- Holds a cone antenna's sheet-metal lid down on its post, on a satellite's deck.
- Post flange: 196 mm across, 8 mm thick, with eight M5 threads on a 176 mm circle about the post's axis.
- The lid lies on that flange. It is soft aluminium sheet, 1.5 mm thick, flat out to 98 mm from the axis; beyond that it rises as a cone.
- This part lies on the lid's flat, under the heads of M5 x 12 screws.
- The lid and the plastic cone on it weigh about 4.7 kg. Launch gives 5 g along the post and 1.5 g across it: 230 N, and about 15 N m of tilt.
- One a year.

Eight screw heads alone would press on small spots of soft sheet, 67 mm apart, and the lid could lift between them. A flat ring of 3 mm 6061-T6 spreads the clamping into one band.

It is laser-cut, with eight 5.5 mm holes. The outside is 194 mm, so its edge stays 1 mm short of where the lid begins to rise. The inside is 158 mm, which puts the screws in the middle of an 18 mm band with 6 mm of metal on each side of a hole.

The thickness also suits the screws: 12 - 3 - 1.5 leaves 7.5 mm of thread in the 8 mm flange, and the tips do not come through.

CAD program (CadQuery, mm):

```python
"""Cone ring."""

import cadquery as cq

CLEAR = {3: 3.4, 4: 4.5, 5: 5.5, 6: 6.6, 8: 9, 12: 13.5}
CONE_PCD = 176
CONE_RING_T = 3

outer = CONE_PCD + 18
inner = CONE_PCD - 18
t = CONE_RING_T
d = CLEAR[5]

result = (
    cq.Workplane("XY")
    .circle(outer / 2)
    .circle(inner / 2)
    .extrude(t)
    .cut(
        cq.Workplane("XY")
        .polarArray(CONE_PCD / 2, 0, 360, 8)
        .circle(d / 2)
        .extrude(t)
    )
)
```
